After a battery change, a fitter must set a robot's wrist to zero by eye within ±1°, against a mark on the forearm. The wrist carries a milled line 1.5 mm wide, about 78 mm from its axis, which comes level with that axis at zero; this part sits on an upright pad beside its path, 15 mm wide and 51 mm high, its face 58 mm from the axis, with two M4 threads 14 mm above and below the axis. It bears no load but sees dust and spatter, and 1,500 are needed a year.

The fitter needs a clear reference next to the moving line. A slit shows an error on both sides at once, which a single edge doesn't.

The slit is 2.4 mm high and 6 mm long. Centred on it, the 1.5 mm line leaves 0.45 mm above and below. At 78 mm from the axis that is 0.33°, well inside the 1° asked for. The line starts 18 mm beyond the strip, though, so the fitter's eye must be level with the slit: each degree that he looks up or down can shift the line by 0.3 mm, or another 0.23°.

The part is a 2 mm steel strip, 11 × 46 mm with rounded ends, so it stays within the pad. Laser cutting makes the outline, the slit and both 4.5 mm screw holes in one go, which keeps the slit true to the holes. The holes' play also lets the strip be shifted slightly before it is tightened. Zinc plating keeps rust out of the slit.

The model, in FreeCAD:

```python
"""Zero mark, lying on its back: y is up on the robot, z points away from the pad, and the slit's centre is at x = y = 0."""

import FreeCAD as App
import Part
from FreeCAD import Vector

CLEAR = {3: 3.4, 4: 4.5, 5: 5.5, 6: 6.6, 8: 9, 10: 11, 12: 13.5, 14: 15.5, 16: 18}

MARK5_W = 11
MARK5_H = 46
MARK5_SCREWS = [(0, -14), (0, 14)]


def disc(d, thickness, at=(0, 0)):
    return Part.makeCylinder(d / 2, thickness, Vector(*at, 0))


def panel(w, h, r, thickness):
    """A plate centred on the z axis, with its upright edges rounded by r."""
    box = Part.makeBox(w, h, thickness, Vector(-w / 2, -h / 2, 0))
    upright = [e for e in box.Edges if abs(e.Vertexes[0].Z - e.Vertexes[1].Z) > thickness / 2]
    return box.makeFillet(r, upright)


MARK5_T = 2

plate = panel(MARK5_W, MARK5_H, 5, MARK5_T)
plate = plate.cut([panel(6, 2.4, 1, MARK5_T), *(disc(CLEAR[4], MARK5_T, p) for p in MARK5_SCREWS)])

result = plate
Part.show(result)
```
